Please design the board of a worktop cheese slicer; 50,000 a year. Datum: the deck surface at the line of cut, midway between the long sides.

A blade 1.2 mm thick and 10 mm deep swings down through the deck, about an axis 51 mm behind the datum and 8 mm below it. Shut, its blunt heel, 111 to 124 mm in front of the axis, rests on the board. Open, it leans back past upright against the board's rear. Its arm passes 75 mm in front of the datum and 80 mm to the right.

A welded bracket, 17.6 mm high, sits under the deck from 1.3 to 67.3 mm right of the cut. Six feet have 4 mm stems.

Blocks 100 mm long and 80 mm wide lie on the left; slices to 30 mm, set to the millimetre, fall on the right. The cut puts up to 150 N on the deck's middle. Hot washing; under 400 g.

The board must be light, washable and stiff although the cut nearly divides it. I fold it from 1.2 mm 430 stainless, 210 x 128 x 20 mm, with 14 mm returns underneath. That leaves 17.6 mm inside for the bracket and weighs about 350 g. At this volume a progressive die pays.

The slot is 2 mm wide: 0.4 mm of room on each side of the blade, and wide enough to punch. It runs 10 mm down the front wall, so the blade's back sinks level with the deck there. At the rear it runs 7 mm down, and its end stops the open blade past upright. The walls below tie the halves together. Two of the six foot holes lie 18 mm from the slot to support these necks. Even so, I expect the front root to yield at its surface under the full 150 N.

The slot sits 70 mm from the right end, leaving 140 mm for the block. Ticks 0.15 mm deep are engraved, because print would wash off.

The model, in CadQuery:

```python
"""Board. The slot ends partway down each wall; the metal below ties the two halves of the deck together. It is open underneath.
The origin lies on the worktop under the feet, 25 mm straight below the brief's datum; x runs to the right and y to the rear."""

import cadquery as cq

BOARD_L, BOARD_W, BOARD_H, FOLD_R = 210, 128, 20, 6
SHEET = 1.2
FLANGE, FLANGE_CORNER = 14, 3  # the returns underneath
SLOT_W, SLOT_DEPTH, RIGHT_END = 2, 10, 70
REAR_DEPTH = 7  # of the slot in the rear wall
LEFT_END = RIGHT_END - BOARD_L
CM, CM_LEFT, CM_RIGHT, CM_ACROSS = 10, 12, 4, 11
MM_LEFT, MM_RIGHT, TICK_MM, TICK_HALF, TICK_CM = 50, 40, 3, 4.5, 10
TICK_DEPTH = 0.15  # a 90 degree vee
SCALE_X, SCALE_Y = -CM_LEFT * CM, -CM_ACROSS * CM / 2
FOOT_H = 5
FOOT_INSET = 15
FOOT_Y = 53.5
MIDDLE_FOOT_X = -18  # takes most of the cut to the worktop, and spares the necks under the slot
STEM_D = 4
DECK_Z = FOOT_H + BOARD_H
FEET = [(x, y) for x in (LEFT_END + FOOT_INSET, MIDDLE_FOOT_X, RIGHT_END - FOOT_INSET) for y in (-FOOT_Y, FOOT_Y)]


def tick(length):
    """An engraved line along y."""
    return (
        cq.Workplane("XZ")
        .polyline([(-TICK_DEPTH, 0), (0, -TICK_DEPTH), (TICK_DEPTH, 0)])
        .close()
        .extrude(-length)
    )


scales = ((TICK_CM, [n * CM for n in range(-CM_LEFT, CM_RIGHT + 1) if n]),
          (TICK_HALF, range(CM // 2 - MM_LEFT, MM_RIGHT, CM)),
          (TICK_MM, [x for x in range(-MM_LEFT, MM_RIGHT) if x % (CM // 2)]))

board = (
    cq.Workplane("YZ", origin=(LEFT_END, 0, FOOT_H + BOARD_H / 2))
    .rect(BOARD_W, BOARD_H)
    .extrude(BOARD_L)
    .edges("|X")
    .fillet(FOLD_R)
    .faces("|X")
    .shell(-SHEET)
)
opening = (
    cq.Workplane("YZ", origin=(LEFT_END, 0, FOOT_H))
    .rect(BOARD_W - 2 * FLANGE, BOARD_H)
    .extrude(BOARD_L)
)
board = board.cut(opening).edges("|Z").edges("<Z").fillet(FLANGE_CORNER)

for depth, way in ((SLOT_DEPTH, 1), (REAR_DEPTH, -1)):
    slot = (
        cq.Workplane("XZ", origin=(0, 0, DECK_Z))
        .slot2D(2 * depth, SLOT_W, 90)
        .extrude(way * BOARD_W / 2)
    )
    board = board.cut(slot)

stems = (
    cq.Workplane("XY", origin=(0, 0, FOOT_H))
    .pushPoints(FEET)
    .circle(STEM_D / 2)
    .extrude(SHEET)
)
board = board.cut(stems)

for length, places in scales:
    line = tick(length).val()
    lines = (
        cq.Workplane("XY", origin=(0, 0, DECK_Z))
        .pushPoints([(x, SCALE_Y) for x in places])
        .eachpoint(lambda loc: line.moved(loc), useLocalCoordinates=True)
    )
    board = board.cut(lines)

cross_line = tick(TICK_CM).rotate((0, 0, 0), (0, 0, 1), -90).val()
cross_lines = (
    cq.Workplane("XY", origin=(0, 0, DECK_Z))
    .pushPoints([(SCALE_X, SCALE_Y + n * CM) for n in range(CM_ACROSS + 1)])
    .eachpoint(lambda loc: cross_line.moved(loc), useLocalCoordinates=True)
)
board = board.cut(cross_lines)

result = board
```
